- What it does: swings two spring contacts over a fixed track board as a joystick tilts, 20° each way.
- Datum: the shoulder on the end of the turning journal; z outward along its axis, y up.
- Journal end: 7.9 mm round with flats 5.5 mm apart, 2.2 long, tapped M2.5. The flats face up and down when the joystick is upright.
- Track board: its face is at z = 4.6, with a 7 mm hole on the axis.
- Contacts: they must touch the tracks straight below the axis, at radii of 10.5 and 16 mm. Each has a flat root with two 1.5 mm holes 2.4 apart, 7.7 mm behind its touching line, and needs its seat 2.1 mm from the board.
- Board lugs stand 13.2 mm to either side of the axis, from y = 0 down to -5.5.
- The contacts must be insulated from the journal.
- 8,000 a year, two per joystick.

Insulation and the number of small features point to a moulded plastic part; acetal is stiff enough and stakes well with heat.

The arm is 2.49 mm thick, which puts the contacts' seats at the right distance from the board without any adjustment. It hangs to one side of the axis, since the contacts' roots lie behind their touching line, and it is cut slantwise at the top. Swung 20°, it still passes the lug.

A recess with flats 5.55 mm apart fits the journal's end, so the angle is fixed by shape and the M2.5 screw only holds the arm on. The 11.5 mm hub round it is 3.7 mm high and stays 0.9 mm short of the board; the screw's head stands in the board's hole.

Each contact sits on two 1.4 mm pegs. They are moulded plain and melted into 2.2 mm heads once the contacts are on, which saves eight tiny screws on each joystick.

The part in CadQuery (millimetres):

```python
"""Wiper carrier. An arm on the journal's flats; its pegs are heat-staked over the wipers, which are the spring contacts."""

from math import cos, radians, sin, sqrt, tan
import cadquery as cq

DRAFT = 1
GROOVE_D = 8
PLAY = 0.1
KEY_AT = 19.4
KEY_L = 2.2
KEY_FLATS = 5.5
HUB_D, HUB_H, ARM_W, TRACK_AT = 11.5, 3.7, 10, 24
SWITCH_R = 10.5
TRACK_R = 16
WIPER_T = 0.1
WIPER_BEND = 0.5
FINGER_L = 6
RISE = 19
PEG_D = 1.4
PEG_HEAD = (2.2, 0.5)
PEGS = [(-1.7, -1.2), (-1.7, 1.2)]
CONTACT_X = (2 * WIPER_BEND + WIPER_T) * sin(radians(RISE)) + FINGER_L * cos(radians(RISE))
CONTACT_H = (2 * WIPER_BEND + WIPER_T) * (1 - cos(radians(RISE))) + FINGER_L * sin(radians(RISE)) + WIPER_T
ARM_T = TRACK_AT - KEY_AT - CONTACT_H
WIPER_SEATS = [(-CONTACT_X, -r, ARM_T) for r in (TRACK_R, SWITCH_R)]


def taper(d, h, draft=DRAFT):
    """A drafted pin or boss, d across at its tip; it stands on the workplane."""
    root = d / 2 + h * tan(radians(draft))
    return cq.Workplane(obj=cq.Solid.makeCone(root, d / 2, h))


staked = True

arm = (
    cq.Workplane("XY")
    .polyline([(-4.5, 2), (-ARM_W, -SWITCH_R + 2.5), (-ARM_W, -TRACK_R - 3), (-2, -TRACK_R - 3), (4.5, -2)])
    .close()
    .extrude(ARM_T)
    .edges("|Z")
    .fillet(1.5)
)

key_r = (GROOVE_D - PLAY) / 2 + 0.05
key_y = (KEY_FLATS + 0.05) / 2
key_x = sqrt(key_r**2 - key_y**2)
key = (
    cq.Workplane("XY")
    .moveTo(-key_x, -key_y)
    .lineTo(key_x, -key_y)
    .threePointArc((key_r, 0), (key_x, key_y))
    .lineTo(-key_x, key_y)
    .threePointArc((-key_r, 0), (-key_x, -key_y))
    .close()
    .extrude(KEY_L)
)
bore = cq.Workplane("XY").circle(1.4).extrude(HUB_H)

body = arm.union(taper(HUB_D, HUB_H)).cut(key).cut(bore)

peg_points = [(x + dx, y + dy, z) for x, y, z in WIPER_SEATS for dx, dy in PEGS]
peg_h = WIPER_T + (0 if staked else PEG_HEAD[1] * (PEG_HEAD[0] / PEG_D) ** 2)
body = body.union(cq.Workplane("XY").pushPoints(peg_points).circle(PEG_D / 2).extrude(peg_h))
if staked:
    heads = (
        cq.Workplane("XY", origin=(0, 0, WIPER_T))
        .pushPoints(peg_points)
        .circle(PEG_HEAD[0] / 2)
        .extrude(PEG_HEAD[1])
    )
    body = body.union(heads)

result = body
```
